In a duct sampler, a motor's hub turns a sprung chuck plate, and a wiping tool snaps on below it. Two of these pins, 8.2 mm from the axis, join all three. Heights are from the plate's lower face.
- Plate: 2 mm thick, with 1.98 mm holes, for a press fit.
- Hub: its lower face is at 4.5 mm when the plate hangs lowest. Its 2.7 mm holes open at 5.3 mm into pockets 3.9 mm wide and 3.2 mm deep.
- The plate rises by 2.5 mm against springs. The pins guide it, stop it from dropping out, and must not stand out of the hub's top.
- Tool: 1 mm sheet with 2.2 mm holes, put on by feel from below; soft felt lies under it.
- Torque: 0.3 N m at most, shared by both pins.
- Needed: 400 a year.

One turned pin does four jobs along its length, so its diameter steps up from point to head. It is cut from 303 bar, point first, and parted off behind its head.

From the bottom, a point 1.3 mm long finds the tool's hole by feel. A 2 mm shank, 1.2 mm below the plate, then centres and turns the 1 mm sheet. The same 2 mm diameter is pressed through the plate up to a shoulder. Above it, 2.5 mm slides in the hub's 2.7 mm hole, loose enough for the tool to lie flat.

The head is 3.6 mm wide and rests on the pocket's floor as the lower stop. At 0.7 mm high it just fills the 3.2 mm pocket after 2.5 mm of travel, flush with the hub's top.

At 0.3 N m each pin carries 18 N, 2.9 mm above the plate. On the 2 mm diameter that gives 68 MPa, well under this steel's yield.

The part in FreeCAD (millimetres):

```python
"""Chuck pin."""

import FreeCAD as App
import Part
from FreeCAD import Vector

BELLY_Z, FLOOR_T = 12, 2.5
FLOOR_Z = BELLY_Z + FLOOR_T
LIP_Z = FLOOR_Z
CARRIER_Z = 29
TOOL_TOP_Z = CARRIER_Z - 1.75
STRIP_HOLDER = (75, 10, 1)
STRIP_T = 4
STRIP_LEAD = 0.75
CHUCK_Z = LIP_Z - STRIP_LEAD + STRIP_T + STRIP_HOLDER[2]
CHUCK_T = 2
CHUCK_PIN_HEAD = (3.6, 0.7)
CHUCK_PIN_D = (2.5, 2)
CHUCK_PIN_TIP = (1.2, 1.3)
HUB_POCKET = 3.2


def turned(*corners):
    """A solid of revolution about Z through (radius, z) corners."""
    points = [Vector(r, 0, z) for r, z in corners]
    section = Part.Face(Part.makePolygon(points + points[:1]))
    return section.revolve(Vector(0, 0, 0), Vector(0, 0, 1), 360)


CHUCK_PIN_SEAT = TOOL_TOP_Z - HUB_POCKET - CHUCK_Z
CHUCK_PIN_SKIN = [(0.3, -sum(CHUCK_PIN_TIP)), (CHUCK_PIN_D[1] / 2, -CHUCK_PIN_TIP[0]), (CHUCK_PIN_D[1] / 2, CHUCK_T), (CHUCK_PIN_D[0] / 2, CHUCK_T), (CHUCK_PIN_D[0] / 2, CHUCK_PIN_SEAT),
                  (CHUCK_PIN_HEAD[0] / 2, CHUCK_PIN_SEAT), (CHUCK_PIN_HEAD[0] / 2, CHUCK_PIN_SEAT + CHUCK_PIN_HEAD[1])]


def make_chuck_pin():
    """Pressed through the chuck plate up to its shoulder; its shank below the plate centres and turns the tool. z = 0 is the plate's lower face."""
    return turned((0, CHUCK_PIN_SKIN[0][1]), *CHUCK_PIN_SKIN, (0, CHUCK_PIN_SKIN[-1][1]))


result = make_chuck_pin()
Part.show(result)
```
